- One of two hand-tightened screws that lock the swivel of a bench vise: 10,000 a year.
- Datum: the seat under its head, in a 16 mm pocket. The surrounding iron rises 2.5 mm above the seat.
- Below the seat: an 11 mm clearance hole, then an M10 thread in a loose clamp ring, from 16.5 to 31 mm down. The bench top lies 33 mm down and must not be touched.
- A sliding bar, 6.5 mm thick with ends 9 mm wide, turns the screw and must swing clear of the iron.
- Tightening torque 8 N m, which pulls about 4 kN.
- Tightened and slackened by half a turn, often, in a damp and dusty workshop.

The bar decides the head. Its cross hole, 6.8 mm, sits 12 mm above the seat, so the bar's wide ends pass 5 mm over the iron. The head is 14 mm across to turn in the pocket, which leaves 3.6 mm of steel on each side of the hole. It is 22 mm tall with a slightly domed top.

The shank is 30 mm long. It fills 13.5 mm of the ring's thread and stops 3 mm above the bench. A 0.4 mm bevel under the head eases the corner, and a 0.8 mm chamfer starts the thread.

At 4 kN an M10 thread sees about 70 MPa, so soft C10C is strong enough, and it suits cold heading. With 10,000 a year, heading and thread rolling beat turning from 14 mm bar. The hole is drilled afterwards, and the screw is zinc plated.

The part in CadQuery (millimetres):

```python
"""Lock screw."""

import math

import cadquery as cq

LOCK_HEAD_D = 14
LOCK_HEAD_H = 22
LOCK_DOME = 2
LOCK_D = 10
LOCK_L = 30
TOMMY_HOLE = 6.8
TOMMY_Z = 12


def lock_screw_outline(shank):
    """Radius and height of the headed screw up to the rim of its dome; z = 0 bears on the seat."""
    head = LOCK_HEAD_D / 2
    return [(0, -LOCK_L), (shank - 0.8, -LOCK_L), (shank, 0.8 - LOCK_L), (shank, -0.4), (shank + 0.4, 0), (head, 0), (head, LOCK_HEAD_H - LOCK_DOME)]


def lock_screw_dome():
    """A point midway on the dome, and its crown."""
    head = LOCK_HEAD_D / 2
    radius = (head**2 + LOCK_DOME**2) / (2 * LOCK_DOME)
    mid_z = LOCK_HEAD_H - radius + math.sqrt(radius**2 - (head / 2) ** 2)
    return (head / 2, mid_z), (0, LOCK_HEAD_H)


screw = (
    cq.Workplane("XZ")
    .polyline(lock_screw_outline(LOCK_D / 2))
    .threePointArc(*lock_screw_dome())
    .close()
    .revolve(360, (0, 0, 0), (0, 1, 0))
)
tommy_hole = (
    cq.Workplane("YZ", origin=(0, 0, TOMMY_Z))
    .circle(TOMMY_HOLE / 2)
    .extrude((LOCK_HEAD_D + 1) / 2, both=True)
)

result = screw.cut(tommy_hole)
```
